The fixed foot of a robot arm, 400 a year, passes about 26 kN m of tilting and 10.5 kN m of swivel torque to a floor plate through eight M20 screws at x ±291, y ±360 and x ±232, y ±245 (origin: swivel axis and foot plane, y rearward). Above it sits a reducer with its face at z 206, a 380 mm spigot and twelve M16 on a 320 mm circle, round a cable tube of 100 mm bore; in front, a plug box meets it at y −288 with six M8 at x ±184, z 38, 82 and 126, and passes cables between them. A stop tongue at z 170 to 208 strikes it sideways with 39 kN, or up to 100 kN in a runaway, at x −38 and x 93.6, y −284 to −224; lifting brackets stand on it at z 27 with M16 screws at x ±289, y ±243 and ±307, and fitters must lay a cable loop inside by hand. Inside, a cable clamp is held by two M6 screws at x ±85, z 98.7 on a face at y −173, and an earth wire by an M6 at x −118, z 98 on a face at y −171. A cover of 330 x 132 mm closes each side at x ±305, with four M6 at y ±150, z 42 and 150.

The base must be stiff, hollow and open to a fitter's hands, so I make it a ductile iron sand casting, open underneath. A box with 17 mm walls grows into a round top under the reducer, where the roof is 26 mm thick for the M16 screws that come from below. Four feet, 27 mm thick, reach out to the screws: 26 kN m over 720 mm is 36 kN for the outer pair at one end. When the arm reaches out sideways the span is only 582 mm, and the outer pair on one side takes 45 kN. That is 22 kN a screw, and an M20 of class 8.8 is tightened to over 100 kN.

The tongue meets two horns cast on the front, 40 mm wide and 60 mm deep. They stand only 21 mm above a solid sill, so even 100 kN at their top edge gives 131 MPa in bending. The sill and the horns' inner faces are milled in one cut.

Windows of 250 x 84 mm in both sides let hands in to lay the cables. Two lugs under the roof take the cable clamp, and one of them the earth wire. Apart from the stop faces, only joint faces, register and holes are machined.

The part in CadQuery (millimetres):

```python
"""Base."""

import math
import cadquery as cq

PITCH = {6: 1, 8: 1.25, 16: 2, 20: 2.5}
CLEARANCE = {16: 17.5, 20: 24}
HEAD = {16: 24, 20: 30}  # ISO 4762
WAYS = {"+X": (1, 0, 0), "-X": (-1, 0, 0), "-Y": (0, -1, 0), "+Z": (0, 0, 1), "-Z": (0, 0, -1)}


def facing(way, x=0, y=0, z=0):
    """The workplane through a point that looks along an axis."""
    return cq.Workplane(cq.Plane((x, y, z), (0, 1, 0) if "X" in way else (1, 0, 0), WAYS[way]))


def polar(radius, angle):
    return radius * math.cos(math.radians(angle)), radius * math.sin(math.radians(angle))


def circle_of(count, diameter, start=0):
    return [polar(diameter / 2, start + 360 * k / count) for k in range(count)]


def corners(u, v):
    return [(u, v), (-u, v), (-u, -v), (u, -v)]


def rounded(width, length, radius, u=0, v=0):
    return [(u + a, v + b, radius) for a, b in corners(width / 2, length / 2)]


def mirrored(half):
    """An outline from its right half."""
    return [*half, *((-u, *rest) for u, *rest in half[::-1] if u)]


def outline(points):
    """A sketch through (u, v) corners; a third number rounds that corner."""
    sketch = cq.Sketch().polygon([p[:2] for p in [*points, points[0]]])
    for u, v, *radius in points:
        if radius:
            sketch = sketch.vertices(cq.selectors.NearestToPointSelector((u, v, 0))).fillet(radius[0]).reset()
    return sketch


def turn(profile):
    """Revolves (diameter, z) corners about the Z axis."""
    half = outline([(d / 2, *rest) for d, *rest in profile])
    return cq.Workplane("XZ").placeSketch(half).revolve(360, (0, 0, 0), (0, 1, 0))


def prism(points, start, end, on):
    return on.workplane(offset=start).placeSketch(outline(points)).extrude(end - start)


def drafted(points, start, end, edge=0):
    """A cast body drawn upward from an outline on the parting, with its far edges rounded."""
    body = facing("+Z", z=start).placeSketch(outline(points)).extrude(end - start, taper=DRAFT)
    return body.faces(">Z").edges().fillet(edge) if edge else body


def drilled(on, points, profile):
    """Cutters for holes with (diameter, depth) corners."""
    tool = turn([(0, 0), *((d, -depth) for d, depth in profile)]).val()
    return on.pushPoints(points).eachpoint(lambda loc: tool.moved(loc), True)


def tapped(on, points, m, thread):
    """Cutters for tapped holes; a thread stands at its major diameter."""
    d = round(m - PITCH[m], 1)
    depth = math.ceil(thread + 2 * PITCH[m] + 0.3 * m)
    return drilled(on, points, [(m, 0), (m, thread), (d, thread), (d, depth - 0.3 * d), (0, depth)])


class Bolts:
    """Cap screws on a joint face that looks toward their heads. grip: what they clamp; sink: their counterbore."""

    def __init__(self, on, points, m, length, grip, sink=0):
        self.on = on
        self.points = points
        self.m = m
        self.length = length
        self.grip = grip
        self.sink = sink

    def clear(self):
        head, d = HEAD[self.m] + 1.5, CLEARANCE[self.m]
        shoulder = self.sink + self.grip + 1
        return drilled(self.on.workplane(offset=self.grip + self.sink), self.points,
                       [(head, 0), (head, self.sink), (d, self.sink), (d, shoulder), (0, shoulder + 0.3 * d)])

    def threads(self):
        return tapped(self.on, self.points, self.m, math.ceil(self.length - self.grip + 1.5 * PITCH[self.m]))


STOCK = 3  # machining stock on castings
DRAFT = 1.2
LEAD_SLOPE = math.tan(math.radians(30))
MILL_RADIUS = 9.525
PANEL_T = 3.04
TOOLING_D = 6.5  # holes for the fixture's screws
SWIVEL_OUTPUT, SWIVEL_FACE = 380, 72
FOOT_T = 27
FOOT_OUTLINE = mirrored([(205, -280), (268, -325), (268, -385, 6), (316, -385, 20), (316, -190, 8), (290, -170), (290, 170), (316, 190, 8), (316, 385, 20), (245, 385, 20), (190, 300, 40)])
BLOCK_WIDTH, BLOCK_DEPTH, BLOCK_TOP, BASE_WALL = 606, 406, 172, 17
BASE_TOP, SWIVEL_Z = 211, 278
BASE_ROUND = [(0, 0), (536, 0), (526, 174), (490, 181, 22), (476, BASE_TOP + STOCK), (0, BASE_TOP + STOCK)]
BASE_HOLE = 100
BASE_ROOM = [(0, -40), (484, -40), (492, -STOCK), (484, 150, 12), (400, 180, 12), (BASE_HOLE + 2, 180, 16), (BASE_HOLE - 2, 260), (0, 260)]
DUCT_WIDTH, DUCT_TOP, DUCT_FACE = 404, 160, -288
DUCT_WINDOW = (340, 108, 82)  # width, height, middle
BASE_LUG, BASE_LUG_X, BASE_LUG_Y, BASE_LUG_Z = (66, 28), 103, -173, 86  # two lugs under the roof, behind the duct, for the trunk's clamp and the earth
SIDE_FACE, SIDE_COVER, SIDE_WINDOW, SIDE_Z = 305, (330, 132), (250, 84), 96
FOOT_BOLTS = Bolts(facing("+Z"), corners(291, 360) + corners(232, 245), 20, 50, FOOT_T - 1, 3)
SWIVEL_BOLTS = Bolts(facing("-Z", z=SWIVEL_Z - SWIVEL_FACE), circle_of(12, 320, 15), 16, 50, 25, 4)
SIDE_PLANES = [facing("+X", SIDE_FACE, 0, SIDE_Z), facing("-X", -SIDE_FACE, 0, SIDE_Z)]
SIDE_SCREWS = [Bolts(on, corners(150, 54), 6, 16, PANEL_T) for on in SIDE_PLANES]
BRACKET_X = 268
BRACKET_Y = 275
BRACKET_POINTS = corners(BRACKET_X + 21, BRACKET_Y + 32) + corners(BRACKET_X + 21, BRACKET_Y - 32)
BOX_BACK_T = 12
BOX_BOLTS = Bolts(facing("-Y", y=DUCT_FACE), [(x, z) for x in (-184, 184) for z in (38, 82, 126)], 8, 25, BOX_BACK_T - 1, 3)
STOP_AT = (48, -372)
STOP_ENDS = (126, 78)
TONGUE_Z = 170
TONGUE_LENGTH = 116
TONGUE_HEAD = 44
HORN_WIDTH, HORN_DEPTH, HORN_Y, HORN_TOP = 40, 60, -254, 190
SILL_UNDER, SILL_TOP = 142, TONGUE_Z - 1  # the solid floor between the horns, on which the tongue's head comes down
HORN_FACES = [STOP_AT[0] + polar(TONGUE_LENGTH, aim)[0] + polar(TONGUE_HEAD / 2, aim + side)[0] for aim, side in zip(STOP_ENDS, (90, -90))]
SILL_X, SILL_WIDTH = sum(HORN_FACES) / 2, HORN_FACES[1] - HORN_FACES[0]
CARRIER_SIZE = (196, 38.1, 25.4)
CARRIER_ON = facing("-Y", 0, BASE_LUG_Y, BASE_LUG_Z + CARRIER_SIZE[2] / 2)
CARRIER_SCREWS = Bolts(CARRIER_ON, [(-85, 0), (85, 0)], 6, 50, CARRIER_SIZE[1])
EARTH_SCREW = Bolts(facing("-Y", y=BASE_LUG_Y + 2), [(-118, 98)], 6, 12, 1.5)


def base_skin():
    skin = (
        drafted(FOOT_OUTLINE, -STOCK, FOOT_T)
        .union(drafted(rounded(BLOCK_WIDTH, BLOCK_DEPTH, 18), -STOCK, BLOCK_TOP, edge=8))
        .union(drafted(rounded(DUCT_WIDTH, 140, 14, 0, DUCT_FACE + 63.5), -STOCK, DUCT_TOP, edge=6))
        .union(turn(BASE_ROUND))
    )
    for x, side in zip(HORN_FACES, (-1, 1)):
        skin = skin.union(drafted(rounded(HORN_WIDTH + 4, HORN_DEPTH, 5, x + side * (HORN_WIDTH / 2 - 2), HORN_Y), DUCT_TOP - 10, HORN_TOP))
    skin = skin.union(drafted(rounded(SILL_WIDTH + 20, HORN_DEPTH - 2, 5, SILL_X, HORN_Y), DUCT_TOP - 10, SILL_TOP + STOCK))
    for on in SIDE_PLANES:
        skin = skin.union(prism(rounded(*SIDE_COVER, 8), -12, 0, on))
    return skin


def base_room():
    room = (
        drafted(rounded(BLOCK_WIDTH - 2 * BASE_WALL, BLOCK_DEPTH - 2 * BASE_WALL, 24), -STOCK, BLOCK_TOP - BASE_WALL, edge=10)
        .union(turn(BASE_ROOM))
        .union(prism(rounded(*DUCT_WINDOW[:2], 14, 0, DUCT_WINDOW[2]), 100, 10 - DUCT_FACE, facing("-Y")))
    )
    for on in SIDE_PLANES:
        room = room.union(prism(rounded(*SIDE_WINDOW, 20), -40, 5, on))
    for x in (BASE_LUG_X, -BASE_LUG_X):
        room = room.cut(prism(rounded(*BASE_LUG, 4, x, BASE_LUG_Y + BASE_LUG[1] / 2), BASE_LUG_Z, BASE_TOP, facing("+Z")))
    return room.cut(prism(rounded(SILL_WIDTH + 20, HORN_DEPTH + 16, 8, SILL_X, HORN_Y), SILL_UNDER, BASE_TOP, facing("+Z")))


piece = base_skin().cut(base_room())

# foot
piece = piece.cut(prism(rounded(640, 780, MILL_RADIUS), 0, STOCK + 0.5, facing("-Z")))

# top face
piece = piece.cut(facing("+Z", z=BASE_TOP).circle(490 / 2).extrude(STOCK + 0.5))

# reducer register, with the lead-in of its fit
register_z = SWIVEL_Z - SWIVEL_FACE
piece = piece.cut(turn([
    (0, register_z),
    (SWIVEL_OUTPUT, register_z),
    (SWIVEL_OUTPUT, register_z + 4),
    (SWIVEL_OUTPUT + 2 * 1.5 * LEAD_SLOPE, register_z + 5.5),
    (0, register_z + 5.5),
]))

# face for the connector box
piece = piece.cut(prism(rounded(DUCT_WIDTH + 4, DUCT_TOP + 8, MILL_RADIUS), 0, 7.5, facing("-Y", 0, DUCT_FACE, DUCT_TOP / 2)))

# between the horns
piece = piece.cut(prism(rounded(SILL_WIDTH, 114, MILL_RADIUS), 0, BASE_TOP - SILL_TOP + 0.5, facing("+Z", SILL_X, DUCT_FACE, SILL_TOP)))

holes = [
    FOOT_BOLTS.clear(),
    SWIVEL_BOLTS.clear(),
    BOX_BOLTS.threads(),
    CARRIER_SCREWS.threads(),
    EARTH_SCREW.on.pushPoints(EARTH_SCREW.points).circle(30 / 2).extrude(3),
    EARTH_SCREW.threads(),
    tapped(facing("+Z", z=FOOT_T), BRACKET_POINTS, 16, FOOT_T + 5),
    *(screws.threads() for screws in SIDE_SCREWS),
    drilled(facing("+Z", z=BASE_TOP + STOCK), circle_of(4, 230, 45), [(TOOLING_D, 0), (TOOLING_D, 40 - 0.3 * TOOLING_D), (0, 40)]),
]
for hole in holes:
    piece = piece.cut(hole)

result = piece
```
